The head of a mobile robot, about 2 kg with screens and camera, sits on the crossbar of a rear frame. Design that crossbar. Its own middle is zero; x runs across, y backward.
- It spans 290 between two posts and is joined to both. The frame is 35 deep, and the bar's upper face ends flush with the posts.
- A hollow middle post, 32 x 35 outside, meets it from below at x 0, with its end 20 below zero.
- The head's floor lies on top, 20 above zero. Four M4 screws come down at x ±85, y ±9.
- A cable bundle rises through the middle post into the head. A push-in bush for a 22 mm hole guards it at the top; lower down no edge may touch it.
- Indoor use, 600 a year.

A closed tube gives the head a flat seat and lets the cables pass inside. It is S235, 35 deep and 40 high, sawn to 290 and welded between the posts. The wall is 1.2, because 2 kg asks for little and the frame should stay light.

The cable way differs above and below. The upper wall has a 22 hole for the bush. The lower wall has 25, so its bare edge stands back from the cables that the bush keeps in line. The lower hole lies within the middle post's outline.

A 1.2 wall holds too little thread for M4, and nobody can reach inside with a nut. Four 6 mm holes in the upper wall therefore take rivet nuts. At y ±9 they clear the side walls.

The rear wall also has a slot 30 x 5, 7 below the top.

The model, in CadQuery:

```python
"""Top bar."""

import cadquery as cq

SIDES = (-1, 1)
RIVET_NUT = (6, 10.5)  # M4, with a reduced head


def corners(x, y, middle=(0, 0)):
    return [(middle[0] + i * x, middle[1] + j * y) for i in SIDES for j in SIDES]


WIDTH = 370
SHEET = 1.2
FRAME_D = 35
TUBE_R = 2
TUBE_WALL = SHEET  # a light frame keeps the weight off the rear casters
UPRIGHT_W = 40
BAR_H = 40
BAR_L = WIDTH - 2 * UPRIGHT_W
BAR_SLOT, BAR_SLOT_DOWN = (30, 5), 7
CABLE_WAY = 22
CABLE_CLEAR = 25
HEAD_SCREWS = corners(85, 9)


def box_section(w, h, wall, length):
    """A tube along X, centred on the origin."""
    inside = cq.Workplane("XY").box(length + 2, w - 2 * wall, h - 2 * wall)
    return cq.Workplane("XY").box(length, w, h).edges("|X").fillet(TUBE_R).cut(inside)


cable_way = cq.Workplane("XY").circle(CABLE_WAY / 2).extrude(BAR_H, both=True)
cable_clear = (
    cq.Workplane("XY")
    .workplane(offset=-BAR_H / 2)
    .circle(CABLE_CLEAR / 2)
    .extrude(2 * TUBE_WALL)
)
head_screws = (
    cq.Workplane("XY")
    .workplane(offset=BAR_H / 2)
    .pushPoints(HEAD_SCREWS)
    .circle(RIVET_NUT[0] / 2)
    .extrude(-(TUBE_WALL + 1))
)
slot = (
    cq.Workplane("XZ")
    .workplane(offset=-FRAME_D / 2)
    .center(0, BAR_H / 2 - BAR_SLOT_DOWN)
    .slot2D(*BAR_SLOT)
    .extrude(TUBE_WALL + 1)
)

result = (
    box_section(FRAME_D, BAR_H, TUBE_WALL, BAR_L)
    .cut(cable_way)
    .cut(cable_clear)
    .cut(head_screws)
    .cut(slot)
)
```
